A depth camera looks out through the front cover of a hospital robot. The camera is fixed to the frame and its bezel to the cover, so there is a gap between them that lets in dust and wiping fluid. Please close it.

The camera's body is 90 x 15 mm with 3 mm corners. The bezel's opening is 92 x 17 mm, on the same centre. Behind it the bezel has a flat face of 118 x 33 mm. From that face back to the camera's bracket there are 18 mm. The cover is pushed on over the camera from the front and may come off again for service. Its screws leave it 0.75 mm of play each way, sideways and up and down. The camera's own screws add 0.2 mm, and those of its bracket another 0.15 mm sideways. The part must not push the camera out of line. One per robot, 100 a year.

The gap is only 1 mm a side, but cover and frame never line up exactly, so the seal has to give. Closed-cell foam does that with almost no force on the camera, and does not soak up disinfectant. Self-adhesive sheet is cut to shape; no mould is needed.

The outline is 110 x 25 mm, which stays on the bezel's flat face and leaves a 4 mm glued band above and below the opening. The hole is 87 x 12 mm, 1.5 mm tighter than the camera on every side, so the foam grips it all round wherever the cover sits. The play adds up to 0.95 mm up and down, and sideways to the full 1 mm at which the bezel meets the camera. With a hole only half a millimetre tighter, a slit of 0.5 mm could then open on one side; with 1 mm, the foam would barely touch there. At 1.5 mm it still has 0.5 mm of squeeze.

At 6 mm thick the collar touches a good length of the camera's side, and still leaves 12 mm to the bracket. It stays on the bezel when the cover comes off, and the camera slides out of it.

The model, in CadQuery:

```python
"""Camera collar. Closed-cell foam behind the bezel; it grips the camera and closes the gap round it.
The origin is at floor level, 1013.5 below the camera's centre; z = 0 is the glued face, and z runs back toward the bracket"""

import cadquery as cq

CAMERA_W = 90
CAMERA_H = 15
CAMERA_Z = 1013.5
CAMERA_WINDOW = (110, 25)
COLLAR_T = 6


def camera_block(size, grow=0):
    """A window round the camera, as deep as the collar: x runs across the robot, y up from the floor."""
    return (
        cq.Workplane("XY", origin=(0, CAMERA_Z, 0))
        .rect(size[0] + 2 * grow, size[1] + 2 * grow)
        .extrude(COLLAR_T)
        .edges("|Z")
        .fillet(3 + grow)
    )


collar = camera_block(CAMERA_WINDOW).cut(
    camera_block((CAMERA_W, CAMERA_H), -1.5)  # up to 1 of play, and 0.5 of squeeze
)

result = collar
```
